This screw holds a cover on a plastic cable channel by one of its T-slot rails. Measure from the rail's outer face. The opening is 7.5 mm wide through lips 2 mm thick; behind them the slot is 13 mm wide and ends at a wall 12.8 mm deep. Outside, a 2.2 mm slotted tab lies on the lips, then a hand nut 11.5 mm high, whose M6 × 1 thread fills its outer 8 mm and runs right through.

The screw slides in from the rail's cut end and must not spin as the nut turns. With the nut slack it has to stay standing out, unheld. Its axis ends up 10.5 mm from the cut end, and a thin web on the cover fills the first 2.8 mm of the slot behind the lips. Clamping takes 300 N, or 1,040 N from a strong hand. Keep within 20 mm outside the rail. Dry indoor air. We use 20,000 a year.

At 20,000 a year I head this cold from 7 mm steel wire, roll the thread and plate it with zinc. Even 1,040 N puts only 52 MPa on the thread's 20 mm².

The head is 12 mm wide, to slide in the 13 mm slot, and 14 mm long, so it jams after turning about 10°. Half its length is 7 mm, or 7.3 mm once turned, which leaves at least 0.4 mm to the web. It is 3.5 mm thick and takes 14 mm of wire, two diameters, which is a sound upset.

Behind the lips the slot is 10.8 mm deep, so the head alone could sink in. A tapered stub of 6.8 mm on top leaves 0.5 mm of play. On the other side, a 7 mm neck runs between the lips, and its cone ends 1.9 mm down, short of the tab.

The shank is 16 mm long: lip, tab and nut take 15.7 mm, and the tip stands 0.3 mm out.

CAD program (CadQuery, mm):

```python
"""T-screw. The underside of the head lies on z = 0."""

from math import radians, tan
import cadquery as cq

WIDTH = 270
FORK_T = 2.2
CHANNEL_W, RAIL_LIP = 240, 2  # outside its walls, and the thickness of a rail's lips
RAIL_H = (WIDTH - CHANNEL_W) / 2 - FORK_T
THREAD = 6
TIP_CHAMFER = 0.6
SCREW_L = 16  # ends about flush with a nut that is tight on fork and rail
HEAD_L, HEAD_W, HEAD_T, HEAD_R = 14, 12, 3.5, 4  # slides in a rail 13 wide inside and can't turn in it
NECK_D, NECK_L, NECK_CONE = 7, 1, 30  # runs between the rail's lips, 7.5 apart; its cone leads it in, and ends short of the fork
STUB_TIP_D, STUB_PLAY = 6.5, 0.5
HEADING_R = 0.2
STUB_L = RAIL_H - RAIL_LIP - HEAD_T - STUB_PLAY

head = cq.Workplane("XY").rect(HEAD_W, HEAD_L).extrude(HEAD_T).edges("|Z").fillet(HEAD_R)

# Stub and neck keep the size of the wire
shank = (
    cq.Workplane("XZ")
    .polyline([
        (0, -SCREW_L),
        (THREAD / 2 - TIP_CHAMFER, -SCREW_L),
        (THREAD / 2, -SCREW_L + TIP_CHAMFER),
        (THREAD / 2, -NECK_L - (NECK_D - THREAD) / 2 / tan(radians(NECK_CONE))),
        (NECK_D / 2, -NECK_L),
        (NECK_D / 2, HEAD_T),
        (STUB_TIP_D / 2, HEAD_T + STUB_L),
        (0, HEAD_T + STUB_L),
    ])
    .close()
    .revolve(360, (0, 0), (0, 1))
)

result = (
    head.union(shank)
    .faces("|Z")
    .edges()
    .filter(lambda e: e.Center().z > -0.01)
    .fillet(HEADING_R)
)
```
